Six T-slots go right through the rotating faceplate of a welding turntable. Each needs a floor, so that no nut, stud or slag falls into the gear below.

- At the plate's underside the slot is open from radius 342 to 573 mm, 38 mm wide, with round ends.
- The flat land round it runs from radius 338, where a collar stands down, to radius 578, where the plate steps up.
- A pinion turns 10 mm below the land, and the plate may sag by an estimated 0.8 mm there.
- The floor carries a loose 0.115 kg slot nut, threaded M16 right through, and takes dropped nuts and hot spatter.
- It must come off from below. The only access is a hatch from radius 392 to 560 mm, 150 mm wide, over which each slot can be turned.
- The plate is 40 mm thick here and may be tapped from below.
- Yearly need: 360.

A flat plate under the slot closes it, provided that it stays thin and keeps its screws within reach. It is laser-cut from 4.76 mm S235, drilled and countersunk in a jig, and blackened. Steel stands the spatter.

It runs from radius 339 to 577 mm and is 80 mm wide. So it covers the opening by 3 mm at the inner end, 4 mm at the outer and 21 mm at each side, where the screws go. The corners have a 20 mm radius: square ones would reach radius 578.4, past the land's edge.

Four countersunk M6 screws sit at 140 x 60 mm, at radii of about 407 and 547 mm, so all four show in the hatch at once. Their heads are 3.7 mm high and lie flush in the 4.76 mm plate. That leaves 5.2 mm over the pinion, well above the estimated sag.

The floor is too weak for a stud that is screwed through the nut and presses on it. About 2 kN midway between the screws makes the plate yield, and 20 N m on an M16 stud gives about 6 kN, which bends it toward the pinion. So the slot nut's designer is asked to have the lowest thread of every nut, spares too, staked with a punch at three points before the table is used. This stops the stud inside the nut, about 2 mm above the floor, and leaves it about 26 of the nut's 28 mm of thread. The floor stays thin.

The part in CadQuery (millimetres):

```python
"""Slot floor. Shuts a slot from end to end and turns with it: no nut, stud or slag gets under the table.

The origin is in the middle of the four screws, 476 from the table's axis, on the floor's lower face; x points outward and z up.
"""

import cadquery as cq

WEB_R = 578
FLOOR_FROM, FLOOR_TO, FLOOR_W, FLOOR_T, FLOOR_CORNER = 339, WEB_R - 1, 80, 4.76, 20
FLOOR_R, FLOOR_PITCH = 476, (140, 60)  # its screws, which pass over the guard's hatch
CLEARANCE = {4: 4.5, 6: 6.6, 8: 9, 10: 12, 12: 13.5, 16: 17.5}
SUNK_HEAD = 2.24

result = (
    cq.Workplane("XY", origin=(FLOOR_FROM - FLOOR_R, 0, 0))
    .box(FLOOR_TO - FLOOR_FROM, FLOOR_W, FLOOR_T, centered=(False, True, False))
    .edges("|Z")
    .fillet(FLOOR_CORNER)
    .faces("<Z")
    .workplane(origin=(0, 0, 0))
    .rarray(*FLOOR_PITCH, 2, 2)
    .cskHole(CLEARANCE[6], 2 * SUNK_HEAD * 3, 90)
)
```
